- Four of these arms raise and lower a mower's deck, which carries the engine.
- Datum: the pivot axis, with the deck fully raised and angles taken up from straight ahead.
- Pivot: the arm is fixed on a round tube of 30 mm outside diameter.
- Deck pin: M10, 135 mm from the pivot at 12 degrees.
- Tie-rod pin: M8, 46 mm from the pivot at 100 degrees. The rod lies level and keeps the front and rear arms parallel. It runs beside the arm, its centreline 7.6 mm off the arm's outer face.
- Motion: 45 degrees downward from there.
- Load: if one corner of the deck is driven down onto a rock, 230 N m about the pivot, leaving either by the deck pin or by the tie rod.
- Wet grass and grit.
- 1,200 a year.

Three holes in one plane call for a flat plate, so I laser-cut it from 6 mm S355, which also welds well to the tube. The outline wraps each hole: 24 mm radius at the pivot, 15 at the deck pin, 20 at the tie pin, with straight tangents along the arm. The tie pin's horn has its sides tangent to the same 24 mm circle at the pivot, so the rear one runs smoothly into the boss and the front one meets the arm at a corner.

230 N m at 135 mm is 1,700 N. At the pivot boss's edge, 111 mm from the pin, the arm is about 45 mm deep: 189,000 / (6 × 45² / 6) = 93 MPa. The tie-rod side sees 230 / 0.046 = 5 kN on a much shorter lever: 5,000 × 22 / (6 × 44² / 6) = 57 MPa at the boss's edge.

But the rod pulls 10.6 mm from the plate's mid-plane, and so twists the horn with 53 N m. With radii of only 12 mm at the tie pin and 20 at the pivot, the horn would be 27 mm wide at the edge of the pin's washer: 53,000 / (0.29 × 27 × 6²) = 188 MPa of shear, where S235 yields at about 136. With the deck fully lowered it would be worse off: the horn then stands at 55 degrees to the level rod, which pulls with 230 / (0.046 × sin 55°) = 6.1 kN. Across the horn that is still 5 kN, but 3.5 kN now runs along it and, 10.6 mm off the mid-plane, bends the plate flatwise with 37 N m.

That is why the arm is of S355, and the horn's radii are 20 mm at the tie pin and 24 at the pivot. That makes it 41 mm wide at the washer. With the deck lowered, the twist then gives 120 MPa of shear there and the 5 kN another 30; the bending gives 150 MPa and the pull along the horn 14. Together that is √(164² + 3 × 150²) = 307 MPa, where S355 yields at 355.

The pivot hole is 30.3 mm, enough to slide over the tube before welding. The pin holes, 10.3 and 8.2 mm, fit their bolts closely, because slack there would let the deck rock.

The model, in build123d:

```python
"""Crank."""

import math
from build123d import *

X, Y, Z = (1, 0, 0), (0, 1, 0), (0, 0, 1)
CUT = Mode.SUBTRACT


def polar(r, angle, about=(0, 0)):
    return about[0] + r * math.cos(math.radians(angle)), about[1] + r * math.sin(math.radians(angle))


ARM_L, ARM_UP = 135, 12
ARM = polar(ARM_L, ARM_UP)
TIE = polar(46, 100)
CRANK_T = 6  # S355: S235 would yield at the horn
LIFT_TUBE = (30, 4)


def at(point, z=Z, x=None):
    """A place whose z axis points along z."""
    return Location(Plane(point, x or (Y if abs(z[0]) > 0.99 else Vector(X) - Vector(z).normalized() * Vector(z).normalized().X), z))


def hull(*circles):
    """The face inside a band drawn clockwise round circles (u, v, r)."""
    turns = wraps(circles)
    edges = []
    for (c, start, end), (d, following, _) in zip(turns, turns[1:] + turns[:1]):
        edges.append(Edge.make_three_point_arc(*[polar(c[2], a, c) for a in (start, (start + end) / 2, end)]))
        edges.append(Edge.make_line(polar(c[2], end, c), polar(d[2], following, d)))
    return Face(Wire(edges))


def wraps(circles):
    """Each circle, with the angles at which the band meets and leaves it."""
    leaves = [math.degrees(math.atan2(b[1] - a[1], b[0] - a[0]) + math.acos((a[2] - b[2]) / math.dist(a[:2], b[:2]))) for a, b in zip(circles, circles[1:] + circles[:1])]
    return [(c, end + (start - end) % 360, end) for c, start, end in zip(circles, leaves[-1:] + leaves, leaves)]


def slab(face, y0, y1, mode=Mode.ADD):
    """Extrudes a side view (x, z) from y0 to y1."""
    extrude(Plane.XZ.offset(-y0) * face, y1 - y0, dir=Y, mode=mode)


def holes(places, axis, d, reach=8):
    """Through holes in sheet."""
    with Locations(*[at(p, axis) for p in places]):
        Cylinder(d / 2, 2 * reach, mode=CUT)


with BuildPart() as crank:
    slab(hull((0, 0, 24), (*ARM, 15)), -CRANK_T / 2, CRANK_T / 2)
    slab(hull((0, 0, 24), (*TIE, 20)), -CRANK_T / 2, CRANK_T / 2)  # wide, as the tie rod pulls beside the plate and twists it
    holes([(0, 0, 0)], Y, LIFT_TUBE[0] + 0.3)
    holes([(ARM[0], 0, ARM[1])], Y, 10.3)
    holes([(TIE[0], 0, TIE[1])], Y, 8.2)

result = crank.part
```
